Closes an opening in the front wall of a steel electronics chassis, where two harnesses leave it for folding cable arms.

- Datum: x from the unit's centreline, z from its underside.
- The opening runs from x = -165 to -115. The plate lies on the wall's inner face, which has countersunk M3 holes at x -171 and -109, z 24.
- Chassis floor at z = 4, cover at z = 42.6; 15 mm free behind the wall.
- Harness A: a 5 mm cable with a 2 mm earth lead, crossing at x -128, z 33.
- Harness B: a 4 mm cable with a 2 mm earth lead, crossing at x -152, z 14.
- Both harnesses come with their plugs on, and the plugs are larger than any sensible hole.
- The cables move with the drawers and must not chafe. Dry air, 0 to 40 °C. 2,000 a year.

The plugs can't be threaded through, so the cables have to enter from the side. Each has a 10 mm hole with a 5.5 wide slot to the nearer edge: upwards for harness A, downwards for B. The 5 mm cable passes the slot. A split rubber grommet with a 7 mm bore then closes round cable and lead, and keeps them off the steel.

The plate is 74 x 36.5, which laps the opening by 12 on each side and leaves 1.5 above the floor and 0.6 under the cover. It carries almost no load, so 1 mm galvanised sheet is enough. It is turret-punched and needs no folds and no paint.

One millimetre is too thin for a sound M3 thread. The two screw holes are therefore drawn into collars that stand 1 mm out of the back and are tapped through, which doubles the thread and saves loose nuts in a crowded chassis.

CAD program (OpenSCAD, mm):

```openscad
// Cable plate. .

$fn = 96;
eps = 0.01;

T = 1;
M3 = 3;
GROMMET_D = 10;
GROMMET_SLOT = 5.5;  // finished harnesses are laid in through the slot
CHASSIS_Y = [513, 616];

// closes the front wall round the harnesses
PLATE_X = [-177, -103];
PLATE_Z = [5.5, 42];
PLATE_GROMMETS = [[-128, 33], [-152, 14]];

PLATE_SCREWS = [for (x = [PLATE_X[0] + 6, PLATE_X[1] - 6]) [x, 24]];

y = CHASSIS_Y[0] + T;

// Outline in x and z, with the grommet holes and their slots
module plate_profile() {
    difference() {
        translate([PLATE_X[0], PLATE_Z[0]])
            square([PLATE_X[1] - PLATE_X[0], PLATE_Z[1] - PLATE_Z[0]]);

        for (i = [0, 1]) {
            grommet = PLATE_GROMMETS[i];
            edge = PLATE_Z[1 - i];

            translate(grommet)
                circle(d = GROMMET_D);
            translate([grommet[0], (grommet[1] + edge) / 2])
                square([GROMMET_SLOT, abs(edge - grommet[1]) + 2 * eps], center = true);
        }
    }
}

module plate() {
    difference() {
        union() {
            linear_extrude(T)
                plate_profile();

            // Tapped collars
            for (p = PLATE_SCREWS)
                translate(p)
                    cylinder(d = M3 + T, h = 2 * T);
        }

        for (p = PLATE_SCREWS)
            translate([p[0], p[1], -eps])
                cylinder(d = M3, h = 2 * T + 2 * eps);
    }
}

// The collars point to +y
translate([0, y, 0])
    rotate([90, 0, 0])
        mirror([0, 0, 1])
            plate();
```
